Four of these posts hold a lift motor's mounting plate above a steel foot plate, with the motor's belt running between them. Each stands on an M8 thread in the foot plate and keeps the motor plate's underside 37 mm above it, under a screw tightened to about 16 kN; across the belt the posts are 70 mm apart, and the belt's face passes 11 mm from the axis of the nearest ones. The belt pulls the plate sideways with up to 0.6 kN, and 800 posts are needed a year.

The screw's clamping force is the real load; the belt's pull is held by friction, since 4 x 16 kN x 0.15 = 9.6 kN. So the post is a plain spacer in compression, and steel tube sawn to 37 mm is enough.

The tube is 16 mm across with a 3.5 mm wall. Its 9 mm bore is the clearance hole for M8, so nothing has to be drilled. The section of 137 mm² sees 16 000 / 137 = 117 MPa, half the yield strength of S235.

With a radius of 8 mm the post leaves about 3 mm to the belt. The ends stay as sawn: a difference of 0.1 mm between posts 70 mm apart tilts the motor by less than 0.1°, which a toothed belt accepts. Zinc keeps rust off.

The model, in build123d:

```python
"""Motor post."""

from build123d import *

DECK_Z = 150
PLATE_T = 15
LIFT_Z = DECK_Z + PLATE_T
POST_D = 16
POST_WALL = 3.5
MOTOR_PLATE_Z = 202


def ring(outer, inner, z0, z1, mode=Mode.ADD):
    with BuildSketch(Plane.XY.offset(z0)) as section:
        Circle(outer / 2)
        if inner:
            Circle(inner / 2, mode=Mode.SUBTRACT)
    extrude(section.sketch, z1 - z0, mode=mode)


outer = POST_D
wall = POST_WALL
length = MOTOR_PLATE_Z - LIFT_Z

with BuildPart() as tube:
    ring(outer, outer - 2 * wall, 0, length)

result = tube.part
```
